- Output of a one-way clutch in a pool cleaner. Datum: shoulder on its sleeve, x outward.
- Runs on a 13 mm sleeve, round up to x 10.9.
- Drives a 34-tooth wheel, module 1.5, 20 degrees, shifted -0.4, at 36 mm centres, x 1.2 to 7.2.
- Three sprags inside, x 11.0 to 18.7, tips at radius 19.85, folding 9 degrees. At mid-swing one tip points straight to the rear, and it drives upward. They swing 30 degrees in all and must advance the ring 15 degrees a cycle.
- Their carrier disc: radius 22.3, x 19.0 to 21.5, with three edge notches 8 mm wide and 1 mm deep. Ring, sprags and disc should stay together in the fitter's hand.
- A sprung steel nose, radius 0.6, x 8.7 to 15.7, 35 degrees ahead of the drum's bottom, stops reverse turning from outside.
- Fixed hood round it: radius 25.9.
- 0.04 N m, 25 rpm, sandy water, no grease; 40,000 a year.

Pinion, drum and both sets of ratchet teeth turn together, so they are one acetal moulding. At 36 mm centres and module 1.5, the pinion has 14 teeth. It is shifted out by 0.4 to avoid weak, undercut roots.

Inside are 48 teeth, 1 mm deep, at 7.5 degrees. Two of them make the 15 degrees, and the other half of the swing is left for folding and play. Outside are 48 more, 1.5 mm high and 8 mm wide, for the steel nose. They are set so that it drops in about 5 degrees before the stroke ends. Between the two sets 2.3 mm of wall remain.

A funnel at the mouth folds the sprags as they enter. Three small lugs in the skirt pass the disc's notches, and a twist then locks the group. The disc has 0.25 mm of side play, so with an overlap of 0.3 mm only 0.05 mm might catch. The lugs therefore stand 0.8 mm proud of the skirt and overlap the disc by 0.55 mm, which leaves 0.3 mm. They still clear the floors of the notches by 0.2 mm. Their height is under 4% of the radius, so in warm acetal they still strip from the core.

CAD program (CadQuery, mm):

```python
"""Clutch ring. Pinion and drum: sprags drive its inner teeth, and the stop tab holds its outer ones.
Z here is the brief's x plus 55.8; Y is up, and -X is ahead."""

from math import acos, cos, degrees, pi, radians, sin, tan
import cadquery as cq

WALL, DRAFT = 2.5, 0.5
LEAD_IN = 0.6
SWING = 15
SLEEVE_D = 13
RATCHET_TEETH, RATCHET_ROOT, RATCHET_TIP = 48, 20, 19
DRUM_ROOT, DRUM_TIP, DRUM_TEETH_W, COLLAR_R, BAYONET = 22.3, 23.8, 8, 22.3, (40, 16)  # start and length of a lug, in degrees
DRUM_X = 64
DRUM_DEPTH = 8
SPRAG_COUNT = 3
SPRAG_LEAD = 3
TAB_ANGLE, TAB_MARGIN = 35, 5.3  # the tab's nose lies this far ahead of the drum's bottom, and a stroke takes a tooth this far past it
MODULE, PRESSURE_ANGLE, SHIFT, BACKLASH = 1.5, 20, 0.4, 0.3
CLUTCH_TEETH = 14
WHEEL_TEETH = 34
PINION_W = 8
END_PLAY = 0.3
DRUM_FLOOR = DRUM_X + WALL
DRUM_END = DRUM_FLOOR + DRUM_DEPTH
COLLAR_X = DRUM_END + END_PLAY
SKIRT_X = COLLAR_X + WALL + 1.6
RATCHET_STEP = 360 / RATCHET_TEETH


def slope(height, angle=DRAFT):
    return height * tan(radians(angle))


def on_circle(r, angle):
    return (r * cos(radians(angle)), r * sin(radians(angle)))


def steps(a, b, count):
    return [a + (b - a) * k / (count - 1) for k in range(count)]


def cone(d, z0, z1, draft=DRAFT):
    """A drafted post of diameter d at z0 that narrows toward z1."""
    height = abs(z1 - z0)
    return cq.Workplane(obj=cq.Solid.makeCone(d / 2, d / 2 - slope(height, draft), height, cq.Vector(0, 0, z0), cq.Vector(0, 0, z1 - z0)))


def turned(*points, angle=360):
    """A section of (radius, height) points, revolved about Z."""
    return cq.Workplane("XZ").polyline(points).close().revolve(angle, (0, 0, 0), (0, 1, 0))


def eased_bore(d, z0, z1):
    """A drafted bore of diameter d at z0, with a lead-in at each end."""
    low, high = d / 2, d / 2 + slope(z1 - z0 - LEAD_IN)
    return turned((0, z0), (low + LEAD_IN, z0), (low, z0 + LEAD_IN), (high, z1 - LEAD_IN), (high + LEAD_IN, z1), (0, z1))


def drum_outline():
    """The teeth round the clutch drum; the stop tab drops behind a tooth well before the stroke ends, which leaves room for the play in the sprags' drive."""
    first = -90 - TAB_ANGLE - (SWING - SPRAG_LEAD - TAB_MARGIN)
    tooth = ((DRUM_ROOT, 0), (DRUM_TIP, 2.1), (DRUM_TIP, 3), (DRUM_ROOT, 6))
    return [on_circle(r, first + k * RATCHET_STEP + a) for k in range(RATCHET_TEETH) for r, a in tooth]


def gear_outline(teeth, z):
    """Involute teeth, the first on +X."""
    shift = tooth_shift(teeth)
    pitch, angle = MODULE * teeth / 2, radians(PRESSURE_ANGLE)
    base, root, tip = pitch * cos(angle), root_radius(teeth), pitch + MODULE * (0.95 + shift)
    thickness = MODULE * (pi / 2 + 2 * shift * tan(angle)) - BACKLASH / 2
    involute = lambda a: tan(a) - a
    flank = [(r, degrees(thickness / (2 * pitch) + involute(angle) - involute(acos(base / r)))) for r in steps(max(base, root + 0.5), tip, 3)]
    foot, step = flank[0][1] + degrees(0.1 / root), 360 / teeth
    outline = cq.Workplane("XY", origin=(0, 0, z)).moveTo(*on_circle(root, -foot))
    for k in range(teeth):
        rise, fall = ([on_circle(r, k * step + side * a) for r, a in [(root, foot), *flank]] for side in (-1, 1))
        outline = (
            outline.lineTo(*rise[1])
            .threePointArc(rise[2], rise[3])
            .lineTo(*fall[3])
            .threePointArc(fall[2], fall[1])
            .lineTo(*fall[0])
        )
        if k < teeth - 1:
            outline = outline.lineTo(*on_circle(root, (k + 1) * step - foot))
    return outline.close()


def tooth_shift(teeth):
    """Pinions are shifted out and wheels in."""
    return SHIFT if teeth < WHEEL_TEETH else -SHIFT


def root_radius(teeth):
    return MODULE * (teeth / 2 - 1.25 + tooth_shift(teeth))


inner = [on_circle(r, SPRAG_LEAD + k * RATCHET_STEP + a) for k in range(RATCHET_TEETH) for r, a in ((RATCHET_ROOT, 0), (RATCHET_TIP, 0), (RATCHET_TIP, 1), (RATCHET_ROOT, 3))]
outer, room, catch = DRUM_TIP + 0.1, COLLAR_R + 0.25, COLLAR_X + WALL + END_PLAY

pinion = gear_outline(CLUTCH_TEETH, DRUM_X - PINION_W).extrude(PINION_W)
drum = cq.Workplane("XY", origin=(0, 0, DRUM_X)).polyline(drum_outline()).close().extrude(DRUM_TEETH_W)
skirt = turned((0, DRUM_X + DRUM_TEETH_W), (outer, DRUM_X + DRUM_TEETH_W), (outer + 0.1, SKIRT_X), (room + 0.05, SKIRT_X), (room, DRUM_END), (0, DRUM_END))
ratchet = cq.Workplane("XY", origin=(0, 0, DRUM_FLOOR)).polyline(inner).close().extrude(DRUM_DEPTH)
ring = pinion.union(drum).union(skirt).cut(ratchet)

# a funnel folds the sprags as they go in; lugs in the skirt pass the collar's notches, and a twist then keeps the clutch together in the hand
# the lugs stand 0.8 proud, to hold the collar wherever its side play lets it lie; their undersides slope, to clear it as it runs
ring = ring.cut(cone(2 * RATCHET_ROOT + 2, DRUM_END, DRUM_END - 1.6, 60))
lug = turned((room + 0.3, catch - 0.3), (room - 0.8, catch + 0.35), (room + 0.3, SKIRT_X), angle=BAYONET[1])
for k in range(SPRAG_COUNT):
    ring = ring.union(lug.rotate((0, 0, 0), (0, 0, 1), BAYONET[0] + k * 360 / SPRAG_COUNT))
ring = ring.cut(eased_bore(SLEEVE_D + 0.25, DRUM_X - PINION_W, DRUM_FLOOR))

result = ring
```
